Join a bought motor to the tubular shell of its gearhead, so that the motor comes off with its shaft gear in place.

Zero is the motor's front face, with the gearhead on the positive side. The motor has a 21.97 mm pilot, 2 mm high, and four M4 threads, 7.5 mm deep, on a 34 mm circle at 45 degrees to the vertical. The shell's plain bore is 45 mm and 10 mm deep. Its four radial M4 countersunk screws stand at +5 mm, on the vertical and horizontal, and reach in to 17.6 mm from the axis.

A flat thrust washer, 0.5 mm thick, rests on the far side, at the bottom of that bore. The shaft gear is 10.2 mm across. The motor weighs about 1.3 kg, is 100 mm long and reacts 0.64 N m. 3,000 a year.

With 0.64 N m and the moment of a 1.3 kg motor, about 0.6 N m, strength hardly matters. Aluminium 6061-T6 turns fast and saves weight.

The part is a ring, 44.94 mm outside for a sliding fit in the shell. Its 22 mm bore fits the motor's pilot and lets the shaft gear pass. A thickness of 9.5 mm fills the shell's plain bore together with the washer, and puts the radial screws close to the middle, with metal on both sides of their threads.

Those threads are tapped 6.5 mm deep in blind holes that stop more than 2 mm short of the bore. The motor's screws go in from the gearhead side, countersunk 0.2 mm below the face so that the thrust washer lies flat. The two sets are 45 degrees apart and do not meet. Both ends are chamfered to lead into the shell.

The model, in FreeCAD:

```python
"""Motor adapter. z = 0 is the motor's front face, but z runs into the motor: the gearhead is on the negative side, and the brief's +5 mm is z = -5."""

import math
import FreeCAD as App
import Part
from FreeCAD import Vector

SLIP = 0.03
PILOT_D = 45
MOTOR_X = -185
ADAPTER_T = 9.5
RADIAL_X = (-133, -180)
MOTOR_PILOT = 22
MOTOR_PCD = 34


def tan(degrees):
    return math.tan(math.radians(degrees))


def polar(r, degrees):
    return r * math.cos(math.radians(degrees)), r * math.sin(math.radians(degrees))


def stepped(*steps):
    """The contour (radius, z) of a turned piece from its corners (diameter, z) or (diameter, z, chamfer)."""
    points = []
    for before, here, after in zip(steps[-1:] + steps[:-1], steps, steps[1:] + steps[:1]):
        p = Vector(here[0] / 2, here[1], 0)
        if len(here) == 3:
            for q in (before, after):
                points.append(p + (Vector(q[0] / 2, q[1], 0) - p).normalize() * here[2])
        else:
            points.append(p)
    return [(p.x, p.y) for p in points]


def turned(contour):
    points = [Vector(r, 0, z) for r, z in contour]
    face = Part.Face(Part.makePolygon(points + points[:1]))
    return face.revolve(Vector(0, 0, 0), Vector(0, 0, 1), 360)


def drilled(d, depth, tap, tap_depth, point=140):
    """A blind hole down from z = 0, with its drill point and its thread."""
    return turned(stepped((0, 0), (tap, 0), (tap, -tap_depth), (d, -tap_depth), (d, -depth), (0, -depth - d / 2 / tan(point / 2))))


def sunk(head, d, depth):
    """A countersunk hole down from z = 0, open above."""
    return turned(stepped((0, 1), (head + 2, 1), (d, (d - head) / 2), (d, -depth), (0, -depth)))


def radial(z, r, count=4):
    outward = App.Placement(Vector(r, 0, z), App.Rotation(Vector(0, 1, 0), 90))
    return [App.Placement(Vector(0, 0, 0), App.Rotation(Vector(0, 0, 1), 360 * k / count)) * outward for k in range(count)]


SPIGOT_D_FIT = PILOT_D - 2 * SLIP
ADAPTER_CONTOUR = stepped((MOTOR_PILOT, -ADAPTER_T, 0.3), (SPIGOT_D_FIT, -ADAPTER_T, 0.5), (SPIGOT_D_FIT, 0, 0.3), (MOTOR_PILOT, 0, 0.5))
MOTOR_SCREWS = [polar(MOTOR_PCD / 2, 45 + 90 * k) for k in range(4)]
RADIAL_TAP, RADIAL_DRILL = 6.5, 8.5

adapter = turned(ADAPTER_CONTOUR)
holes = []
for x, y in MOTOR_SCREWS:
    place = App.Placement(Vector(x, y, 0.2 - ADAPTER_T), App.Rotation(Vector(1, 0, 0), 180))
    holes.append(sunk(9, 4.5, ADAPTER_T).transformed(place.toMatrix()))
for place in radial(MOTOR_X - RADIAL_X[1], PILOT_D / 2):
    holes.append(drilled(3.3, RADIAL_DRILL, 4, RADIAL_TAP).transformed(place.toMatrix()))

result = adapter.cut(holes).removeSplitter()
Part.show(result)
```
